This is the left of two lengthwise beams that join the front and rear frames of a farm drone, carry its tank and landing legs, and protect the leads that run fore and aft; 1,000 are needed a year. Measured from its middle, with forward positive, M4 bolts cross it vertically 13 mm either side of its centreline at ±244 and ±310 mm, and 13 mm toward the machine's centre at ±16, 134, 192, -172 and -204; round each is a 6 mm sleeve that comes down through the frame or block above and must stand on something solid. Leads up to 8 mm thick enter and leave through 54 x 16 mm openings in the frames' floors at 276 and -140, the bending moment reaches 140 N m, and the machine is hosed down daily. Against its underside, over the full width, lie the flanges of the battery tray from -232 to -136 and of the pump tray from 124 to 232.

A beam that also has to be a cable duct wants to be a closed box, so I saw 40 x 30 x 2 mm 6063 section to 640 mm. That leaves 10 mm beyond the last bolts at 310.

The top wall has 6.2 mm holes for the sleeves and the bottom wall only 4.5 mm. Each sleeve therefore stands on the bottom wall, and the bolt's preload doesn't crush the box. The close upper hole also locates the frame.

Two 54 x 16 slots in the top wall match the frames' openings. The rear one is the weakest section: about 1,740 mm³ is left there, so even the full 140 N m gives 80 MPa against a yield near 170. A 4.5 mm hole under that slot lets water out. Under the slot's middle, at -140, it would be shut by the battery tray's flange, which reaches to -136, so I put it at -125: there it clears the flange by 8.75 mm and is still under the slot's full width, so the stress stays the same.

All the work is drilling, slotting and chamfering from above and below, and the section is anodised. Sharp edges on the slots would chafe through the leads as the machine shakes, so they are broken by 0.5 mm, inside and out, before anodising; a double-angle cutter reaches the inner edges through the slot.

CAD program (CadQuery, mm):

```python
"""Left rail."""

import cadquery as cq

RAIL_X, RAIL_W, RAIL_H, RAIL_WALL, RAIL_HALF = 140, 40, 30, 2, 320
LEG_Y, BOLT_OFFSET = 270, 13
SOCKET_HOLES = [(x, y) for y in (-26, 40) for x in (-BOLT_OFFSET, BOLT_OFFSET)]
INNER_X = RAIL_X - BOLT_OFFSET
LATCH_FEET = (-16, 16)
BATTERY_LATCH_Y = -188
PUMP_TRAY_BOLTS, BATTERY_TRAY_BOLTS = (134, 192), [BATTERY_LATCH_Y + y for y in LATCH_FEET]
FRONT_LEG_BOLTS, REAR_LEG_BOLTS = ([(RAIL_X + x, end * (LEG_Y + y)) for x, y in SOCKET_HOLES] for end in (1, -1))
FRONT_BOLTS = FRONT_LEG_BOLTS + [(INNER_X, y) for y in PUMP_TRAY_BOLTS]
REAR_BOLTS = REAR_LEG_BOLTS + [(INNER_X, y) for y in BATTERY_TRAY_BOLTS]
SEAT_BOLTS = [(INNER_X, y) for y in LATCH_FEET]
RAIL_BOLTS = FRONT_BOLTS + REAR_BOLTS + SEAT_BOLTS
CRUSH_HOLE = 6.2
FRONT_DUCT, REAR_DUCT, DUCT_L, DUCT_W = 276, -140, 54, 16  # the leads run inside the rails
DRAIN_Y = -125  # under the rear slot, clear of the battery tray's flange
DUCT_BREAK = 0.5  # on the slots' edges, inside and out, so that they don't chafe the leads


def rail_holes(side):
    return [(side * (x - RAIL_X), y) for x, y in RAIL_BOLTS]


bore = cq.Workplane("XY").box(RAIL_W - 2 * RAIL_WALL, 2 * RAIL_HALF, RAIL_H - 2 * RAIL_WALL)
duct_rims = cq.selectors.BoxSelector(
    (-DUCT_W / 2 - 1, -RAIL_HALF, 0), (DUCT_W / 2 + 1, RAIL_HALF, RAIL_H), boundingbox=True
)

result = (
    cq.Workplane("XY")
    .box(RAIL_W, 2 * RAIL_HALF, RAIL_H)
    .cut(bore)
    .pushPoints(rail_holes(-1) + [(0, DRAIN_Y)])  # the last drains the rail
    .circle(4.5 / 2)
    .cutBlind(RAIL_H, both=True)
    .pushPoints(rail_holes(-1))
    .circle(CRUSH_HOLE / 2)
    .cutBlind(RAIL_H)
    .pushPoints([(0, FRONT_DUCT), (0, REAR_DUCT)])
    .slot2D(DUCT_L, DUCT_W, 90)
    .cutBlind(RAIL_H)
    .faces("|Z")
    .edges(duct_rims)
    .chamfer(DUCT_BREAK)
)
```
